When a robot's swing axis stands at zero, a fitter must be able to see it by eye. The turning frame carries a mark, a vertical groove 4 mm wide in its rim, 236 mm from the axis. I need the fixed counterpart.

It mounts at the rear of the base, on a machined lug top with two M6 threads 276 mm behind the axis and 13 mm to each side of the centre plane. Heights count from that lug top. The frame's underside passes at 83 mm and the groove starts there. Below the frame, a gearbox of 235 mm radius turns with it and fills the middle. A stop pin sweeps past on both sides, so stay within 40 mm of the centre plane.

There is no load but the odd knock. Dusty hall; 300 a year.

The mark is 83 mm above the only place to screw to, so the pointer is an angle: a foot on the lug and an upright that ends just under the frame. One bend in 3 mm DC01 sheet does this, and 3 mm stands up to a knock.

The upright ends 80 mm above the lug, which leaves 3 mm under the turning frame. Its front face lies 239 mm from the axis, 4 mm clear of the gearbox flange. At 48 mm wide the part keeps well inside the pin's path.

A window near the top, 16 mm tall and 5 wide, is the sight. With the 4 mm groove centred above it, half a millimetre shows on each side, about 0.12° at that radius. The foot has two 6.6 mm holes.

The piece is laser-cut, bent, tumbled to take off the sharp edges, and painted.

The model, in build123d:

```python
"""Zero pointer. The origin lies on the lug top, 265 mm behind the swing axis; x points to the axis, z up. LUG_Z and POINTER_TOP count from the base's underside."""

import math
from collections import namedtuple
from build123d import *

SIDES = (1, -1)
CORNERS = [(1, 1), (-1, 1), (-1, -1), (1, -1)]
Eye = namedtuple("Eye", "x y r")  # an arc of an outline, about this centre
Folded = namedtuple("Folded", "length width t flanges holes spans radius", defaults=({}, 0))
CLEAR = {3: 3.4, 4: 4.5, 5: 5.5, 6: 6.6, 8: 9, 10: 11, 12: 13.5, 16: 17.5, 24: 26}
NOTCH_D = 4
LUG_Z = 262
POINTER_X, POINTER_TOP, POINTER_SCREWS = -265, 342, [(-276, s * 13, LUG_Z) for s in SIDES]
POINTER = Folded(40, 48, 3, {0: [(90, POINTER_TOP - LUG_Z - 6)]}, [(0, 0, x - POINTER_X, y, CLEAR[6]) for x, y, _ in POINTER_SCREWS] + [(0, 1, POINTER_TOP - LUG_Z - 18, 0, (16, NOTCH_D + 1))])


def outline(corners):
    """A face from corners (x, y), rounded corners (x, y, r) and Eyes, counter-clockwise."""
    def tangent(a, b):
        ra, rb = (c.r if isinstance(c, Eye) else 0 for c in (a, b))
        p, q = Vector(*a[:2]), Vector(*b[:2])
        out = (q - p).normalized().rotate(Axis.Z, -math.degrees(math.acos((ra - rb) / (q - p).length)))
        return p + out * ra, q + out * rb

    lines = [tangent(a, b) for a, b in zip(corners, [*corners[1:], corners[0]])]
    turns = []
    for corner, (before, p), (q, after) in zip(corners, [lines[-1], *lines], lines):
        u, v = (p - before).normalized(), (after - q).normalized()
        if isinstance(corner, Eye):
            centre, sweep = Vector(*corner[:2]), math.degrees(math.atan2(u.cross(v).Z, u.dot(v))) % 360
            turns.append((p, centre + (p - centre).rotate(Axis.Z, sweep / 2), q))
        elif len(corner) > 2 and corner[2]:
            half = math.radians(u.get_angle(v)) / 2
            back = corner[2] * math.tan(half)
            turns.append((p - u * back, p + (v - u).normalized() * corner[2] * (1 / math.cos(half) - 1), p + v * back))
        else:
            turns.append((p,))
    edges = []
    for turn, following in zip(turns, [*turns[1:], turns[0]]):
        if len(turn) == 3:
            edges.append(Edge.make_three_point_arc(*turn))
        edges.append(Edge.make_line(turn[-1], following[0]))
    return Face(Wire(edges))


def oblong(w, h, r=0, x=0, y=0):
    return [(x + a * w / 2, y + b * h / 2, r) for a, b in CORNERS]


def drafted(corners, z0, z1, r, draft):
    """The outline at z0, drawn to z1 with draft; the far edge is rounded by r."""
    face, way = outline(corners), Vector(0, 0, abs(z1 - z0))
    solid = Solid.extrude_taper(face, way, draft) if draft else Solid.extrude(face, way)
    if r:
        solid = solid.fillet(r, solid.faces().sort_by(Axis.Z)[-1].edges())
    return Pos(0, 0, z0) * (solid if z1 > z0 else solid.mirror(Plane.XY))


def pad(corners, z0, z1, r=0, draft=0, on=Plane.XY, mode=Mode.ADD):
    add(on * drafted(corners, z0, z1, r, draft), mode=mode)


def legs(sheet, heading):
    """For each leg of a flange: where its bend starts, the bend's axis and angle, where its flat starts, and its length. The inner radius is one thickness, unless the sheet names one."""
    radius = sheet.radius or sheet.t
    at = Rot(0, 0, heading) * Pos((sheet.width if heading % 180 else sheet.length) / 2, 0, 0)
    for angle, flat in sheet.flanges.get(heading, []):
        centre = sheet.t + radius if angle > 0 else -radius
        bent = at * Pos(0, 0, centre) * Rot(0, -angle, 0) * Pos(0, 0, -centre)
        yield at, Axis((0, 0, centre), (0, -angle, 0)), abs(angle), bent, flat
        at = bent * Pos(flat, 0, 0)


def opening(size, x, y):
    return outline(oblong(*size, 2, x, y)) if isinstance(size, tuple) else Pos(x, y) * Face(Wire.make_circle(size / 2))


def spans(sheet, heading):
    """From where to where a flange runs along its edge: at its first bend, and beyond it."""
    half = (sheet.length if heading % 180 else sheet.width) / 2
    low, high = sheet.spans.get(heading, (-half, half))
    return (max(low, -half), min(high, half)), (low, high)


def strip(x0, x1, y0, y1):
    return [(x0, y0), (x1, y0), (x1, y1), (x0, y1)]


def fold(sheet):
    pad(oblong(sheet.length, sheet.width), 0, sheet.t)
    flats = {(0, 0): Location()}
    for heading in sheet.flanges:
        root, beyond = spans(sheet, heading)
        for k, (at, axis, angle, bent, flat) in enumerate(legs(sheet, heading), 1):
            add(at * Solid.revolve(Plane.YZ * outline(strip(*(root if k == 1 else beyond), 0, sheet.t)), angle, axis))
            pad(strip(0, flat, *beyond), 0, sheet.t, on=Plane(bent))
            flats[heading, k] = bent
    for heading, leg, x, y, size in sheet.holes:
        add(flats[heading, leg] * Solid.extrude(opening(size, x, y), (0, 0, sheet.t)), mode=Mode.SUBTRACT)


with BuildPart() as part:
    fold(POINTER)

result = part.part
```
